A 450 mm square air filter hangs under the ceiling of a cleanroom pass box on four threaded posts. Design the piece on each post that holds it up. A technician takes it off from below at every filter change.

From the post's axis: the filter's edge is 15 away, and its aluminium rim is 16 wide. The post has a 12 mm shoulder level with the filter's underside; below it an M6 thread goes on, with a lock nut 7 high. A sheet wall stands 18 behind the axis. At two of the posts a box stands 15 to one side. The perforated ceiling is 22.8 below the filter.

The filter weighs 2.6 kg, and air presses it down with up to 66 N when it is loaded: 23 N per post. Clean air passes, and the ceiling area is disinfected with alcohol. 1,200 a year.

This is a short tongue: gripped between shoulder and nut at one end, under the filter's rim at the other. It reaches 27 from the axis and so laps the rim by 12 of its 16, without covering the filter medium. Behind the axis it ends at 10, and it is 20 wide, so it clears wall and box.

With all 23 N at the tip, the moment at the bolt hole is 621 N mm. The section left there, 13.4 x 4, sees 17 MPa. At 4 mm the piece stays flat, which matters because it sets the filter's height.

The hole is 6.6 for the M6 thread. Corners are rounded, 6 behind and 4 in front, for gloves. It is laser-cut from brushed stainless 304 and deburred; with no folds, it can go on either way up.

The model, in CadQuery:

```python
"""Filter clamp."""

import cadquery as cq

BAR = 4
CLEAR = {3: 3.4, 4: 4.5, 6: 6.6}  # clearance holes

result = (
    cq.Workplane("XY", origin=(0, -10, -BAR))
    .box(20, 37, BAR, centered=(True, False, False))
    .edges("|Z and <Y")
    .fillet(6)
    .edges("|Z and >Y")
    .fillet(4)
    .faces(">Z")
    .workplane(origin=(0, 0, 0))
    .hole(CLEAR[6])
)
```
